- Carries the force of a hand-pumped press down to the work: 59 kN, and 65 kN at the overload setting. 4,000 a year.
- Datum: the underside of the 8 mm plate that the jack stands on. Distances are downward.
- The rod is fixed to this plate, which has a 10.3 mm hole on the axis. The jack's base, on top of the plate, has a 10.5 mm hole 7 mm deep, and must be kept central.
- Two 26 mm holes in line guide the rod, in a beam between 112 and 172 mm.
- The pump moves rod and plate down by 102 mm. Thin work lies at 300.5 mm and must be reached; work 240 mm tall stands on a face at 480.5 mm and must fit under the rod at rest.
- Painted with the plate; greasy workshop.

Length comes first. To reach 300.5 mm with 102 mm of travel the rod must be at least 198.5 mm long, and to clear the tall work at most 240.5 mm. I choose 215 mm, which can push 16 mm past the face of thin work and stays in both guide holes at rest.

It is 25 mm bright round bar in S355, with 1 mm of play in the guides for paint and weld distortion. The working end has a 1.5 mm chamfer, which leaves a 22 mm face: 65 kN / 380 mm² = 171 MPa.

The upper end is turned down to a 10 mm dowel, 14 mm long. It passes through the plate and stands 6 mm into the jack's base, so one turned feature centres both. It can't reach the bottom of the 7 mm hole, so the force goes through the square shoulder. The rod is welded to the plate all round.

The model, in OpenSCAD:

```openscad
// Press rod, standing on its working end at z = 0; the brief's datum, the underside of the plate, is at z = ROD_L.

$fn = 96;

PLATE_T = 8;
ROD_D = 25;
ROD_L = 215;
ROD_CHAMFER = 1.5;
DOWEL_D = 10;
DOWEL_H = 6;
CHAMFER = 1;

top = ROD_L + PLATE_T + DOWEL_H;

rotate_extrude()
    polygon([
        [0, 0],
        [ROD_D / 2 - ROD_CHAMFER, 0],
        [ROD_D / 2, ROD_CHAMFER],
        [ROD_D / 2, ROD_L],
        [DOWEL_D / 2, ROD_L],
        [DOWEL_D / 2, top - CHAMFER],
        [DOWEL_D / 2 - CHAMFER, top],
        [0, top]
    ]);
```
